A stepper motor, 42.3 mm square, hangs under the right upright of a desktop printer, from 1 to 35 mm above the table, and needs hiding from the front, back and outer side. With the lead screw's axis as datum (x outward, y back), the motor is centred on it, and the upright above spans x −18.5 to 20.5 and y −23 to 33, with 4 mm corner radii. The cast foot between them has a lug facing back at y = 33.3, with an M3 thread at x = 2, 29 mm above the table, and a notch 1.3 mm deep in its front edge from x = −21.2 to −17.1. The part goes on last, from the outer side, and sees only handling, in a room; the motor's case can reach about 80 °C. Yearly need: 200,000.

Three sides need hiding and the part arrives from the outer one, moving inward, so it is a U-shaped wall, open inward, above and below. ABS, moulded at 1.6 mm, is enough for handling loads. It softens at about 95 °C, so an unloaded wall stands the motor's warmth too.

The rim is 36 mm above the table at the outer end, just above the motor, and climbs to 55 mm at the inner end. The walls lean in by 0.6° for release; at the motor's top the outer wall still clears it by 0.28 mm, and toward the rim's high end the front wall closes up to the upright. The rim is bevelled toward the upright. A lower edge level with the table would have no clearance, and a few tenths of tolerance would set the cover on the table. So the walls start 1 mm higher, level with the motor's underside.

One M3 screw holds the back wall on the foot's lug. The front wall has no screw: a barb at x = −17.2 snaps into the space left by the upright's rounded corner and into the foot's notch, so no screw head shows from the front.

The model, in build123d:

```python
"""Right foot cover."""

import functools
from build123d import *

DRAFT = 0.6  # moulded walls
WALL = 1.6  # covers
M3_PASS = 3.4
COLUMN = COLUMN_IN, COLUMN_OUT, COLUMN_FRONT, COLUMN_BACK = -18.5, 20.5, -23, 33
FOOT_COVER = -23.5, 23.4, -25.2, 35.2
FOOT_COVER_HEIGHTS = 55, 36  # inner and outer end
FOOT_COVER_BOTTOM = 1  # clear of the table, level with the motor's underside
FOOT_COVER_SCREW, FOOT_LUG, FOOT_CATCH = (2, 29), 33.3, -17.1  # x, z and y at the back, x at the front


def outline(*corners):
    """A closed outline through corners (a, b) or (a, b, radius)."""
    with BuildSketch() as sketch:
        Polygon(*(corner[:2] for corner in corners), align=None)
        for a, b, radius in (corner for corner in corners if len(corner) == 3 and corner[2]):
            fillet(sketch.vertices().sort_by_distance((a, b, 0))[0], radius)
    return sketch.sketch


def discs(d, *centres):
    with BuildSketch() as sketch:
        with Locations(*(centres or [(0, 0)])):
            Circle(d / 2)
    return sketch.sketch


def prisms(sketch, axis, start, end, draft=0):
    """A sketch drawn along an axis, narrowing from start to end by the draft. Its coordinates are the other two axes, in the order x, y, z."""
    plane = {"x": Plane.YZ.offset(start), "y": Plane.XZ.offset(-start), "z": Plane.XY.offset(start)}[axis]
    rise, solids = (start - end if axis == "y" else end - start), []
    for face in [face for piece in (sketch if isinstance(sketch, list) else [sketch]) for face in piece.faces()]:
        face = face if face.normal_at().Z > 0 else -face
        solid = Solid.extrude(face, (0, 0, abs(rise)))
        if draft:
            solid = solid.draft(solid.faces().sort_by(Axis.Z)[1:-1], Plane.XY, draft)
        solids.append((solid if rise > 0 else solid.mirror(Plane.XY)).moved(plane.location))
    return solids


def pad(*sizes):
    add(prisms(*sizes))


def pocket(*sizes):
    add(prisms(*sizes), mode=Mode.SUBTRACT)


def trim(*sizes):
    add(prisms(*sizes), mode=Mode.INTERSECT)


BACK = (0, 1, 0)


def foot_cover_plan(wall, past=0):
    inner, outer, front, back = FOOT_COVER
    return outline((inner - past, front + wall), (outer - wall, front + wall, 5 - wall), (outer - wall, back - wall, 5 - wall), (inner - past, back - wall))


def foot_cover_body(wall):
    """Its top rises toward the inner end, where it is open."""
    (inner, outer, front, back), (high, low) = FOOT_COVER, FOOT_COVER_HEIGHTS
    with BuildPart() as body:
        pad(foot_cover_plan(wall), "z", 0, high + 1, DRAFT)
        trim(outline((inner, FOOT_COVER_BOTTOM), (outer, FOOT_COVER_BOTTOM), (outer, low), (inner + 4, high - 0.5, 3), (inner, high)), "y", front, back)
    return body.part


@functools.cache
def make_right_foot_cover():
    (inner, outer, front, back), (high, low) = FOOT_COVER, FOOT_COVER_HEIGHTS
    catch, root, tip = FOOT_CATCH - 0.1, front + 0.8, COLUMN_FRONT + 1.05
    with BuildPart() as cover:
        add(foot_cover_body(0))
        pocket(foot_cover_plan(WALL, 2), "z", 0, high + 1, DRAFT)
        # a barb holds the front wall behind the column's corner and in the foot's notch
        add(prisms(outline((catch, root), (catch, tip), (catch - 1.4, tip), (catch - 3.7, root)), "z", high, 0, DRAFT)[0] & foot_cover_body(0))
        # the sloping rim is bevelled toward the column
        rim = Plane((outer, 0, low), x_dir=BACK, z_dir=(outer - inner - 4, 0, low - high + 0.5))
        with BuildSketch(rim):
            for edge, way in ((front, 1), (back, -1)):
                Polygon(*[(edge - way, -4), (edge + way * 1.4, 0.4), (edge - way, 0.4)][::way], align=None)
        extrude(amount=60, both=True, mode=Mode.SUBTRACT)
        pocket(discs(M3_PASS, FOOT_COVER_SCREW), "y", back, FOOT_LUG - 1)
    return cover.part


result = make_right_foot_cover()
```
